- Conductor on a ceramic plate in a power module. It joins the AC terminal to the undersides of two chips and passes their heat down.
- Datum: centre of the ceramic, 53 × 16 mm. The ceramic's other face carries 0.3 mm copper.
- Chip spacers, 8 × 8 mm, soldered at x ±10, y 2.2.
- Terminal foot soldered over x 16.5 to 23.5, y 1.2 to 6.8.
- Other conductors on the same face reach y 0.3 between x −4 and 4 and between x −24 and −16. Elsewhere from x −16 to 22 they reach y −3.5.
- At least 0.8 mm to other conductors and to the ceramic's edge, under gel.
- 80 A rms to each chip in turn; one surge of 5,000 A²s.
- Brazed to the ceramic; 100,000 a year.

The two chips and the terminal lie in a row, so the track is a strip 40.5 × 9.5 mm with a notch where the middle conductor reaches in. I keep 1 mm of bare ceramic to every neighbour and to the edge. That makes the notch 10 mm wide and 3.8 mm deep.

The notch leaves a neck of 5.7 mm, which feeds the far chip. At 0.3 mm thick it has 1.7 mm². Over its 10 mm length it loses about 0.8 W at 80 A, which the ceramic beneath takes away for less than 1 K. The surge warms it by about 11 K.

The thickness matches the copper on the ceramic's other face, so the two pull against each other on cooling. Oxygen-free copper suits the brazing furnace. The outline is blanked from strip, with 0.5 mm corners, and tumbled to take off the burr before it meets the ceramic.

CAD program (OpenSCAD, mm):

```openscad
// AC track.

$fn = 96;

POLE_PITCH = 20;
CERAMIC_L = 53;
CERAMIC_W = 16;
FOIL_T = 0.3;
FOIL_R = 0.5;
MARGIN = 1;  // bare ceramic round all copper
FOIL_L = CERAMIC_L - 2 * MARGIN;
FOIL_W = CERAMIC_W - 2 * MARGIN;
LAND_L = 8;
LAND_Y = 0.3;
SPUR_Y = -3.5;
NOTCH_X = LAND_L / 2 + MARGIN;
TRACK_OUTLINE = [
    [NOTCH_X - POLE_PITCH, SPUR_Y + MARGIN], [-NOTCH_X, SPUR_Y + MARGIN], [-NOTCH_X, LAND_Y + MARGIN],
    [NOTCH_X, LAND_Y + MARGIN], [NOTCH_X, SPUR_Y + MARGIN], [FOIL_L / 2, SPUR_Y + MARGIN],
    [FOIL_L / 2, FOIL_W / 2], [NOTCH_X - POLE_PITCH, FOIL_W / 2]];

// Rounds outer and inner corners alike
module fillet(r) {
    offset(r = -r) offset(delta = r)
        offset(r = r) offset(delta = -r)
            children();
}

// Blanked before bonding instead of etched after it
module island(outline) {
    linear_extrude(FOIL_T)
        fillet(FOIL_R)
            polygon(outline);
}

island(TRACK_OUTLINE);
```
